Half of a toy's gearbox. Places are (X, height over floor); depth is from the seam; mm.
- Axle 2.0 at (27, 10), turning at 250 rpm.
- Fixed pins 1.5 × 10 at (12.23, 16.12) and (19.75, 13.38), centred on the seam, held in this half.
- Gears up to 6.7 in radius, ends 3.45 deep.
- Motor 10 round, 8 over side flats, 15 long, axis at height 16.12, front at X 3.63, with a 4 mm boss; terminals at the back.
- Other half: 2 mm tapping screws come through at (31.8, 20.3) and (6.4, 8.6); sockets of 1.25 and 1.4 at (21.5, 22.3) and (−9, 22.5).
- Body posts under it: (39, 13) and (−17.5, 21.3), upright 2 mm screws. The body's floor reaches 4.6 high from X 3 forward, open from X 17.8 to 36.2 for the round end and the wheels; behind X 3 it rises, to 6.9 at X −12.7.
- Wheel face 5.9 deep; deck at height 25, from X −15.2 forward.
- Stall: 18 mN·m on the axle, 13 N sideways at its end.
- 100,000 a year.

The axle runs straight in the moulding, so I choose acetal: it slides well on steel and takes up little water, and a 2.1 mm hole stays free. Bearings would cost more than this duty needs.

The side is 5.6 mm deep, 0.3 mm short of the wheel. Walls are 1.2 to 1.3 mm, but 1.55 mm at the motor's flat and 2.6 mm over the motor, where one of the pegs stands. The round end follows the axle's gear at 8.3 mm radius, which leaves 1.7 mm to the floor.

The pins press into 1.48 mm holes, 1.4 mm deep, in bosses that stop 3.6 mm from the seam, so the gears keep 0.15 mm of end play. A bulkhead takes the motor's boss, flat seats keep the can from turning, and a 6.4 mm opening at the back lets its terminals out.

Two 1.1 mm pegs line up the halves, and 1.6 mm holes take the screws. Each half carries half of both 2.4 mm ears, so the head of each body screw bears on both halves. All openings on the seam are half round, so the mould needs no slides.

The part in CadQuery (millimetres):

```python
"""Gearbox left, drawn lying flat: X as in the brief, Y the height over the floor, the seam at Z = 0 and depth toward -Z."""

import math
import cadquery as cq

DRAFT = 0.6
PILOT = 1.6
CLEAR = 2.3
SUNK_BOSS = 6.8
PIN_D, PIN_L = 1.5, 10  # ISO 2338 dowel pin
AXLE_X = 27
WHEEL_D = 20
AXLE_D = 2
AXLE_Z = WHEEL_D / 2
PIN_GRIP = PIN_D - 0.02
MODULE = 0.4
PINION = 8
SPUR = 32
CENTRES, SPUR_RISE, CROWN_RISE = MODULE * (PINION + SPUR) / 2, 25, 20
SPUR_AT = (AXLE_X - CENTRES * math.cos(math.radians(SPUR_RISE)), AXLE_Z + CENTRES * math.sin(math.radians(SPUR_RISE)))
CROWN_AT = (SPUR_AT[0] - CENTRES * math.cos(math.radians(CROWN_RISE)), SPUR_AT[1] + CENTRES * math.sin(math.radians(CROWN_RISE)))
GEAR_HALF = 3.45
END_PLAY = 0.15
MOTOR_D = 10
MOTOR_FLATS = 8
MOTOR_L = 15
MOTOR_BOSS = 4
MOTOR_HATCH = 6.4
MOTOR_FRONT = CROWN_AT[0] - 8.6
BOX_HALF, BOX_ROOM, BOX_WALL, BOX_TOP, BOX_ROUND = 5.6, 4.3, 1.2, 23.8, 8.3
BOX_BACK = MOTOR_FRONT - MOTOR_L - 0.1 - BOX_WALL
BOX_SCREWS, BOX_PEGS, BOX_PEG_D = ((31.8, 20.3), (6.4, 8.6)), ((-9, 22.5), (21.5, 22.3)), 1.1
BOX_EAR_T, BOX_EAR_HALF = 2.4, 4
BOX_EARS = ((39, 13), (-17.5, BOX_TOP - BOX_EAR_T - 0.1))  # x, and the height of the boss under each


def polar(radius, angle):
    return radius * math.cos(math.radians(angle)), radius * math.sin(math.radians(angle))


def posts(points, z0, z1, d, draft=0):
    """Upright pins or holes, d across at z0, that narrow toward z1 by the draft (negative: they widen)."""
    return cq.Workplane(origin=(0, 0, z0)).pushPoints(points).circle(d / 2).extrude(z1 - z0, taper=draft)


def block(x0, x1, y0, y1, z0, z1, draft=0):
    """A rectangular pad or pocket, of these sizes at z0, that narrows toward z1 by the draft."""
    return (
        cq.Workplane(origin=((x0 + x1) / 2, (y0 + y1) / 2, z0))
        .rect(x1 - x0, y1 - y0)
        .extrude(z1 - z0, taper=draft)
    )


def box_outline(inset, z):
    """The gearbox from the side, this far inside its skin."""
    r, back, top, floor = BOX_ROUND - inset, BOX_BACK + inset, BOX_TOP - inset, CROWN_AT[1] - MOTOR_D / 2 - 0.05 - BOX_WALL + inset
    low, knee, slope = (AXLE_X + polar(r, 250)[0], AXLE_Z + polar(r, 250)[1]), BOX_SCREWS[1][0] - 3.4 + inset, 5.1 + inset
    corners = [(AXLE_X + r, AXLE_Z), (AXLE_X + r, top), (back, top), (back, floor), (knee, floor), (knee, slope), (AXLE_X - 8, slope), low]
    return (
        cq.Workplane(origin=(0, 0, z))
        .polyline(corners)
        .threePointArc((AXLE_X + polar(r, 300)[0], AXLE_Z + polar(r, 300)[1]), corners[0])
        .close()
        .val()
    )


def gearbox_half():
    """The right half, open toward -Z, before its screw holes."""
    motor_z, less = CROWN_AT[1], BOX_HALF * math.tan(math.radians(DRAFT))
    half = cq.Workplane(obj=cq.Solid.makeLoft([box_outline(0, 0), box_outline(less, BOX_HALF)], True))
    for x, z in BOX_EARS:  # each half has half of both ears
        half = half.union(
            block(min(x - 2.8, AXLE_X + BOX_ROUND - 0.5), max(x + 2.8, BOX_BACK + 0.5), z, z + BOX_EAR_T, 0, BOX_EAR_HALF, DRAFT)
        )

    room = (
        cq.Workplane(obj=cq.Solid.makeLoft([box_outline(BOX_WALL, -1), box_outline(BOX_WALL + less, BOX_ROOM)], True))
        .cut(posts(BOX_SCREWS, -2, BOX_HALF, SUNK_BOSS - 0.3, -DRAFT))
        .cut(posts([CROWN_AT, SPUR_AT], GEAR_HALF + END_PLAY, BOX_HALF, 3.6))
        .cut(posts([(AXLE_X, AXLE_Z)], GEAR_HALF + END_PLAY, BOX_HALF, 4.6))
        .cut(block(MOTOR_FRONT, MOTOR_FRONT + BOX_WALL, 0, BOX_TOP, -2, BOX_HALF, -DRAFT))  # bulkhead ahead of the motor
        .cut(block(BOX_BACK, MOTOR_FRONT + 0.5, motor_z + MOTOR_D / 2 + 0.1, BOX_TOP, -2, BOX_HALF, -DRAFT))
        .cut(block(BOX_BACK, MOTOR_FRONT + 0.5, 0, BOX_TOP, MOTOR_FLATS / 2 + 0.05, BOX_HALF))
        .cut(posts([BOX_PEGS[1]], -2, BOX_HALF, 2.9, -DRAFT))
    )
    half = half.cut(room)

    for x, d in ((MOTOR_FRONT, MOTOR_BOSS + 0.1), (BOX_BACK, MOTOR_HATCH)):
        half = half.cut(cq.Workplane("YZ", origin=(x - 1, motor_z, 0)).circle(d / 2).extrude(3))
    for x, z in BOX_EARS:
        half = half.cut(cq.Workplane("XZ", origin=(x, z + 3, 0)).circle(CLEAR / 2).extrude(4))
    return half.cut(posts([(AXLE_X, AXLE_Z)], 0, 9, AXLE_D + 0.1))


result = (
    gearbox_half()
    .mirror("XY")
    .cut(posts(BOX_SCREWS, 1, -9, PILOT))
    .cut(posts([CROWN_AT, SPUR_AT], 0, -PIN_L / 2, PIN_GRIP))
    .union(posts(BOX_PEGS, -1, 2, BOX_PEG_D))
)
```
